- Joins a fork-truck pocket to the side of an 820 kg robot, which is lifted by two of them.
- Datum: the middle of a level row of four M12 threads in the robot's side, at x ±30 and ±90.
- Robot's seat: a vertical face 216 mm wide, from 18 mm below the row to 18 mm above; nothing backs the plate higher up.
- Pocket: a level steel tube, 120 mm wide, 60 mm high and 254 mm long, carried on the plate's outer face. Its underside is 19 mm above the row.
- Lift: half the weight on each pocket, doubled for jolts, so 8 kN upward in the middle of the tube.
- Used indoors, in solvent vapour; 240 a year.

The tine lifts well outside the seat, so the plate bends where the seat ends, just under the tube. From the middle of a 10 mm plate the lever is 5 + 60 = 65 mm, and 8 kN gives 520 N m.

Across the seat's 216 mm, 10 mm of plate has a modulus of 216 × 10² / 6 = 3,600 mm³, so the stress is 144 MPa. S235 carries that with room to spare. A 6 mm plate would see about 390 MPa and yield.

The plate is as long as the tube, so the weld can run its full length, and 97 mm high: from the seat's lower edge to the tube's top. The four 13.5 mm holes lie below the tube, where a key reaches the screws. The load tips the plate on a lever of 70 mm from the robot's seat, and the screws resist on only 18 mm, which means about 7.8 kN each, well within an M12.

It is a plain rectangle with R4 corners, laser cut from S235, then welded to its tube and painted.

CAD program (build123d, mm):

```python
"""Fork plate. x runs along the row of holes and y upward; the row's middle is at (0, 268), and z = 0 is the face on the robot's seat."""

import math
from collections import namedtuple
from build123d import *

Round = namedtuple("Round", "x y r")         # an outline runs round this circle (r < 0: a hollow)
Corner = namedtuple("Corner", "x y r")       # an outline turns at this point, rounded by r
Spot = namedtuple("Spot", "at out")          # a place on a face, and the way out of that face


def polar(radius, angle, centre=(0, 0)):
    return centre[0] + radius * math.cos(math.radians(angle)), centre[1] + radius * math.sin(math.radians(angle))


def plus(a, b):
    return a[0] + b[0], a[1] + b[1]


def turned(point, angle, centre=(0, 0)):
    return plus(polar(point[0], angle, centre), polar(point[1], angle + 90))


def circle(pcd, count, start=0, centre=(0, 0)):
    return [polar(pcd / 2, start + 360 * k / count, centre) for k in range(count)]


def grid(half_x, half_y, centre=(0, 0), angle=0):
    return [turned((sx * half_x, sy * half_y), angle, centre) for sx, sy in ((-1, -1), (1, -1), (1, 1), (-1, 1))]


def oblong(half_x, half_y, r, centre=(0, 0), angle=0):
    return [Corner(*p, r) for p in grid(half_x, half_y, centre, angle)]


def disc(d, centre=(0, 0)):
    return [Round(*centre, d / 2)]


def near(y, points):
    return [Spot((x, y, z), (0, -1, 0)) for x, z in points]


CLEAR = {3: 3.4, 4: 4.5, 5: 5.5, 6: 6.6, 8: 9, 10: 11, 12: 13.5, 16: 17.5}
HATCH = 330
HATCH_SEAT = 384
PORT_HALF = 99
PORT_MID = 65
DUCT_HALF = 157
DUCT_MID = 78
HATCH_POINTS = circle(358, 8, 22.5)
PORT_POINTS = grid(89, 43, (0, PORT_MID))
DUCT_POINTS = [(y, DUCT_MID + z) for y in (-144, -48, 48, 144) for z in (-62, 62)]
HATCH_DRAINS = circle(260, 2)
VALVE_STEM = 4
VALVE_PORTS = circle(14, 4)
DUCT_INSIDE = 132
GASKET, SQUEEZED, COVER = 2, 1.7, 3
ENTRY_PLATE, ENTRY_FLANGE, ENTRY_END, ENTRY_LENGTH, ENTRY_MID = 8, 7, 6, 150, 92
ENTRY_HALF, ENTRY_FLOOR, ENTRY_TOP, ENTRY_CORNER = 122, 34, 176, 6
ENTRY_OUTLINE = [*oblong(175, 89, 10, (0, ENTRY_MID))[:3], *[Corner(y, z, 10) for y, z in ((140, 181), (125, 196), (-125, 196), (-140, 181), (-175, 181))]]
ENTRY_GLANDS, TRUNK_GLAND = [(-8, 98), (-76, 76)], (60, 76)                     # their cap nuts are in the box, under its lid
ENTRY_POINTS = [(y, ENTRY_MID + z) for y in (-166, 166) for z in (-76, 0, 76)]
ENTRY_POINTS += [(y, z) for y in (-84, 0, 84) for z in (ENTRY_FLOOR - 12, ENTRY_TOP + 10)]
ENTRY_BOX = [Corner(-ENTRY_HALF, ENTRY_FLOOR, ENTRY_CORNER), Corner(ENTRY_HALF, ENTRY_FLOOR, ENTRY_CORNER), Corner(ENTRY_HALF, ENTRY_TOP, 1), Corner(-ENTRY_HALF, ENTRY_TOP, 1)]
ENTRY_WINDOW = oblong(116, 62, 10, (0, 102))
ENTRY_LID, ENTRY_OPENING = oblong(66, 104, 8), oblong(50, 88, 8)
ENTRY_LID_POINTS = [(x, 48 * k) for x in (-58, 58) for k in range(-2, 3)] + grid(20, 96)
RECEPTACLES, EXHAUST, SWITCH = [(-64, 130), (-24, 62), (32, 62)], (0, 142), (84, 62)
BOARD_AT = (66, 126)
BOARD_HOLES = grid(40, 28)
FORK_BOLT_Z = 268
FORK_POINTS = [(x, FORK_BOLT_Z) for x in (-90, -30, 30, 90)]
FORK_LENGTH = 254
FORK_TOP = 347
FORK_PLATE = 10
FORK_PLATE_FOOT = 250
COWL = 122
COWL_PCD = 110
STANDPIPE = 88.9
STANDPIPE_FLANGE = 5
STANDPIPE_PLAY = 0.4
STANDPIPE_HEAD = 102
STANDPIPE_EAR = 7
STANDPIPE_POINTS = circle(COWL_PCD, 4, 45)
COWL_POINTS = circle(COWL_PCD, 4, 75)
ARM_PLATE = (108, 82)
ARM_PLATE_POINTS = grid(47, 34)
STRAP_SCREWS = (0, 40)
STRAP_LENGTH = 114
STRAP_THICK = 6
CLIP_SCREW = -18
CRANK_BRACKET_POINTS = [(140, 125), (190, 150)]
CLAMP_AT = (71, 254)
CLAMP_ANGLE = -25
CLAMP_PLATE = 6
CLAMP_HOLES = (20, 19)
CLAMP_POINTS = grid(*CLAMP_HOLES, CLAMP_AT, CLAMP_ANGLE)
WRIST_RADIUS = 97
WRIST_TOP = -20
WRIST_ROOM = 154
WRIST_FOOT_POINTS = [(-89, -62), (-89, 0), (-89, 58), (-45, 74), (70, 54), (87, 6), (81, -34), (36, -81), (-30, -85)]
TAB_X, TAB_WIDTH, TAB_SCREWS = 196, 28, near(-WRIST_RADIUS, [(196, -34), (196, -60)])
SHEET = 2
RING = 10
RING_WIDTH = 14
LID = 4
LID_SCREW_INSET = 9
PLATE_LIP = 3
RIM_SCREW_Z = 16.5
SHELL_CORNER = 10                            # least corner radius of a motor housing
SHOULDER_SHELL = [Round(-126, -120, SHELL_CORNER), Round(89, -120, SHELL_CORNER), Round(0, 0, 126)]
ELBOW_SHELL = [Round(18, -60, 105), Round(128, -44, 77), Round(0, 0, 124)]
WRIST_SHELL, WRIST_LENGTH = [Corner(-82, 61, SHELL_CORNER), Corner(-82, -72, SHELL_CORNER), Corner(72, -72, 24), Corner(72, 61, 30)], 126
SIDE_BOX = (92, 62)
HAT, HAT_Y, HAT_FLANGES, HAT_Z, HAT_SCREWS = (-56, 16), -122, (20, 30), 14, (-67, 36)      # beside the wrist housing
WRIST_FOOT = 5
WRIST_NEAR = -72
HAT_FLANGE = 3
HAT_FACE = WRIST_NEAR - SQUEEZED - HAT_FLANGE
WRIST_GLAND = (-20, -98)
MOTOR_GLAND_HOLE, WRIST_GLAND_HOLE = 40.5, 32.5


def tangent(a, b):
    """Heading of the straight that leaves circle a and meets circle b."""
    lean = (b.r - a.r) / math.hypot(b.x - a.x, b.y - a.y)
    return math.atan2(b.y - a.y, b.x - a.x) - math.asin(round(lean) if abs(abs(lean) - 1) < 1e-9 else lean)


def swing(before, after):
    return (after - before + math.pi) % math.tau - math.pi


def rounds(outline, closed=True):
    """An outline, counter-clockwise, as the circles that it runs round."""
    if len(outline) == 1:
        return list(outline)
    bare = [Round(c.x, c.y, 0) if isinstance(c, Corner) else c for c in outline]
    ways = [tangent(a, b) for a, b in zip(bare, bare[1:] + bare[:1])]
    found = []
    for k, c in enumerate(outline):
        if isinstance(c, Corner) and c.r and (closed or 0 < k < len(outline) - 1):
            turn = swing(ways[k - 1], ways[k])
            r, inward = math.copysign(c.r, turn), ways[k - 1] + turn / 2 + math.pi / 2
            found.append(Round(*polar(r / math.cos(turn / 2), math.degrees(inward), c), r))
        else:
            found.append(bare[k])
    return found


Run = namedtuple("Run", "start end centre r heading turn")      # a straight (turn 0) or an arc


def runs(outline, inset=0, closed=True):
    """The straights and arcs of an outline, moved to its left by inset."""
    circles = [Round(c.x, c.y, c.r - inset) for c in rounds(outline, closed)]
    on = lambda c, heading: polar(c.r, math.degrees(heading) - 90, c)
    if len(circles) == 1:
        return [Run(on(circles[0], a), on(circles[0], a + math.pi), circles[0][:2], circles[0].r, a, math.pi) for a in (0, math.pi)]
    pairs = list(zip(circles, circles[1:] + circles[:closed]))
    ways, found = [tangent(a, b) for a, b in pairs], []
    for k, (a, b) in enumerate(pairs):
        found.append(Run(on(a, ways[k]), on(b, ways[k]), None, 0, ways[k], 0))
        if closed or k < len(pairs) - 1:
            after = ways[(k + 1) % len(ways)]
            turn = (after - ways[k]) % math.tau if b.r > 0 else -((ways[k] - after) % math.tau)
            found.append(Run(on(b, ways[k]), on(b, after), b[:2], b.r, ways[k], turn))
    return found


def length_of(run):
    return run.r * run.turn if run.turn else math.dist(run.start, run.end)


def point_on(run, share):
    """Point and heading at that share of a run."""
    heading = run.heading + run.turn * share
    if run.turn:
        return polar(run.r, math.degrees(heading) - 90, run.centre), heading
    return polar(length_of(run) * share, math.degrees(heading), run.start), heading


def along(path, distance):
    distance %= sum(map(length_of, path))
    for run in path:
        if distance <= length_of(run) + 1e-9:
            return point_on(run, distance / length_of(run))
        distance -= length_of(run)


def edges_of(path, z=0):
    return [Edge.make_three_point_arc((*r.start, z), (*point_on(r, 0.5)[0], z), (*r.end, z)) if r.turn else Edge.make_line((*r.start, z), (*r.end, z))
            for r in path if length_of(r) > 1e-6]


def wire(outline, inset=0, z=0):
    if len(outline) == 1:
        return Wire([Edge.make_circle(outline[0].r - inset, Plane((outline[0].x, outline[0].y, z)))])
    return Wire(edges_of(runs(outline, inset), z))


def region(outline, inset=0):
    return Face(wire(outline, inset))


PORT_WINDOW, DUCT_WINDOW = oblong(78, 36, 14, (0, PORT_MID)), oblong(DUCT_INSIDE, 52, 14, (0, DUCT_MID))
WRIST_FOOT_OUTLINE = [Corner(-97, 1 - WRIST_RADIUS, 8), Round(0, 0, WRIST_RADIUS - 1), Round(45, 74, 10), Corner(-97, 84, 8)]
WRIST_LID_Z = WRIST_LENGTH + PLATE_LIP - RIM_SCREW_Z
HAT_LOW, HAT_TOP = near(WRIST_NEAR, [(x, z) for x in HAT_SCREWS for z in (24, 70)]), near(WRIST_NEAR, [(x, WRIST_LID_Z) for x in HAT_SCREWS])
WRIST_WINDOW = oblong(33, 26, 8, (sum(HAT) / 2, 76))


def lid_points(outline, count, first=0):
    path = runs(outline, LID_SCREW_INSET)
    return [along(path, first + k * sum(map(length_of, path)) / count)[0] for k in range(count)]


SHOULDER_LID = [Round(-124, -118, 12), Round(87, -118, 12), SHOULDER_SHELL[2]]
SHOULDER_LID_POINTS = [(-126 + 53.5 * k, -121) for k in range(5)] + [along(runs(SHOULDER_LID, LID_SCREW_INSET), 214 + 67.5 * k)[0] for k in range(1, 9)]
ELBOW_LID_POINTS = lid_points(ELBOW_SHELL, 12, 52)
Flat = namedtuple("Flat", "outline thick windows holes threads", defaults=((), (), ()))


def shrunk(outline, by):
    return [Round(c.x, c.y, c.r - by) for c in rounds(outline)]


SHOULDER_OPENING = [Round(-108, -104, 10), Round(74, -104, 10), Round(0, 0, 126 - SHEET - RING_WIDTH)]
ELBOW_OPENING = shrunk(ELBOW_SHELL, SHEET + RING_WIDTH)
SIDE_BOX_X = -75 - SIDE_BOX[0]
HAT_OUTLINE = [Corner(x, z, 2) for x, z in ((HAT[0] - HAT_FLANGES[0], HAT_Z), (HAT[1] + HAT_FLANGES[1], HAT_Z), (HAT[1] + HAT_FLANGES[1], WRIST_LENGTH), (HAT[0] - HAT_FLANGES[0], WRIST_LENGTH))]
HAT_END = oblong((HAT[1] - HAT[0]) / 2 - SHEET - 0.2, (HAT_FACE - HAT_Y) / 2 - 1.1, 2, (sum(HAT) / 2, (HAT_FACE + HAT_Y) / 2 + 1.1))
HAT_POINTS = [s.at[::2] for s in HAT_LOW + HAT_TOP]
FLATS = {
    "shoulder_ring": Flat(shrunk(SHOULDER_SHELL, SHEET + 0.2), RING, [SHOULDER_OPENING]),
    "shoulder_gasket": Flat(SHOULDER_SHELL, GASKET, [SHOULDER_OPENING], [(CLEAR[4], SHOULDER_LID_POINTS)]),
    "shoulder_lid": Flat(SHOULDER_SHELL, LID, holes=[(CLEAR[4], SHOULDER_LID_POINTS)]),
    "elbow_ring": Flat(shrunk(ELBOW_SHELL, SHEET + 0.2), RING, [ELBOW_OPENING]),
    "elbow_gasket": Flat(ELBOW_SHELL, GASKET, [ELBOW_OPENING], [(CLEAR[4], ELBOW_LID_POINTS)]),
    "elbow_lid": Flat(ELBOW_SHELL, LID, holes=[(CLEAR[4], ELBOW_LID_POINTS)]),
    "side_box_end": Flat(oblong(SIDE_BOX[0] / 2 - 1.1, SIDE_BOX[1] - SHEET - 0.2, 2, (SIDE_BOX_X + SIDE_BOX[0] / 2 + 1.1, 0)), SHEET),
    "wrist_foot": Flat(WRIST_FOOT_OUTLINE, WRIST_FOOT, [shrunk(WRIST_SHELL, SHEET + 1)], [(CLEAR[5], WRIST_FOOT_POINTS)]),
    "wrist_gasket": Flat(WRIST_FOOT_OUTLINE, GASKET, [disc(WRIST_ROOM)], [(CLEAR[5], WRIST_FOOT_POINTS)]),
    "wrist_box_floor": Flat(HAT_END, SHEET),
    "wrist_box_top": Flat(HAT_END, SHEET, holes=[(WRIST_GLAND_HOLE, [WRIST_GLAND])]),
    "wrist_box_flange": Flat(HAT_OUTLINE, HAT_FLANGE, [WRIST_WINDOW], [(CLEAR[4], HAT_POINTS)]),
    "wrist_box_gasket": Flat(HAT_OUTLINE, GASKET, [WRIST_WINDOW], [(CLEAR[4], HAT_POINTS)]),
    "wrist_tab": Flat(oblong(TAB_WIDTH / 2, 33, 2, (TAB_X, WRIST_TOP + HAT_Z - 33)), 3, holes=[(CLEAR[6], [s.at[::2] for s in TAB_SCREWS])]),
    "port_cover": Flat(oblong(PORT_HALF - 2, 51, 4, (0, PORT_MID)), COVER, holes=[(CLEAR[5], PORT_POINTS)]),
    "port_gasket": Flat(oblong(PORT_HALF - 2, 51, 4, (0, PORT_MID)), GASKET, [PORT_WINDOW], [(CLEAR[5], PORT_POINTS)]),
    "hatch": Flat(disc(HATCH_SEAT - 4), COVER, holes=[(CLEAR[6], HATCH_POINTS), (VALVE_STEM, [plus(at, p) for at in HATCH_DRAINS for p in [(0, 0), *VALVE_PORTS]])]),
    "hatch_gasket": Flat(disc(HATCH_SEAT - 4), GASKET, [disc(HATCH + 4)], [(CLEAR[6], HATCH_POINTS)]),
    "duct_gasket": Flat(oblong(DUCT_HALF - 3, 71, 6, (0, DUCT_MID)), GASKET, [DUCT_WINDOW], [(CLEAR[6], DUCT_POINTS)]),
    "entry_plate": Flat(ENTRY_OUTLINE, ENTRY_PLATE, (), [(CLEAR[6], DUCT_POINTS), (MOTOR_GLAND_HOLE, ENTRY_GLANDS), (50.5, [TRUNK_GLAND])], [(5, ENTRY_POINTS)]),
    "entry_top": Flat(oblong(ENTRY_LENGTH / 2, ENTRY_HALF, 1), RING, [ENTRY_OPENING]),
    "entry_gasket": Flat(ENTRY_LID, GASKET, [ENTRY_OPENING], [(CLEAR[4], ENTRY_LID_POINTS)]),
    "entry_lid": Flat(ENTRY_LID, LID, holes=[(CLEAR[4], ENTRY_LID_POINTS)]),
    "entry_flange": Flat(ENTRY_OUTLINE, ENTRY_FLANGE, [ENTRY_WINDOW], [(CLEAR[5], ENTRY_POINTS)]),
    "entry_end": Flat(ENTRY_BOX, ENTRY_END, holes=[(50.5, RECEPTACLES[:1]), (32.5, RECEPTACLES[1:2]), (25.5, RECEPTACLES[2:]), (16.5, [EXHAUST, SWITCH]),
                                                   (4.2, [plus(BOARD_AT, p) for p in BOARD_HOLES])]),
    "standpipe_gasket": Flat(disc(COWL), GASKET, [disc(STANDPIPE + STANDPIPE_PLAY)], [(CLEAR[4], STANDPIPE_POINTS)]),
    "standpipe_foot": Flat(disc(COWL), STANDPIPE_FLANGE, [disc(STANDPIPE + STANDPIPE_PLAY)], [(CLEAR[4], STANDPIPE_POINTS)]),
    "standpipe_head": Flat([c for p in COWL_POINTS for c in (Round(*p, STANDPIPE_EAR), *disc(STANDPIPE_HEAD))], STANDPIPE_FLANGE, [disc(STANDPIPE + STANDPIPE_PLAY)], threads=[(4, COWL_POINTS)]),
    "arm_plate": Flat(oblong(ARM_PLATE[0] / 2, ARM_PLATE[1] / 2, 3), SHEET, holes=[(CLEAR[4], ARM_PLATE_POINTS)]),
    "fork_plate": Flat(oblong(FORK_LENGTH / 2, (FORK_TOP - FORK_PLATE_FOOT) / 2, 4, (0, (FORK_TOP + FORK_PLATE_FOOT) / 2)), FORK_PLATE, holes=[(CLEAR[12], FORK_POINTS)]),
    "sheath_strap": Flat(oblong(STRAP_LENGTH / 2 + 11, 22, 5, (STRAP_LENGTH / 2, -6)), STRAP_THICK, holes=[(CLEAR[6], [(s, 0) for s in STRAP_SCREWS])], threads=[(6, [(STRAP_LENGTH, CLIP_SCREW)])]),
    "sheath_bracket": Flat([*[Round(*p, 16) for p in CRANK_BRACKET_POINTS], *[Round(*CLAMP_POINTS[k], 12) for k in (2, 3, 0)]], CLAMP_PLATE,
                           holes=[(CLEAR[8], CRANK_BRACKET_POINTS), (CLEAR[6], CLAMP_POINTS)]),
}
f = FLATS["fork_plate"]

with BuildPart() as part:
    with BuildSketch():
        add(region(f.outline))
        for window in f.windows:
            add(region(window), mode=Mode.SUBTRACT)
        for d, points in (*f.holes, *f.threads):
            with Locations(*points):
                Circle(d / 2, mode=Mode.SUBTRACT)
    extrude(amount=f.thick)

result = part.part
```
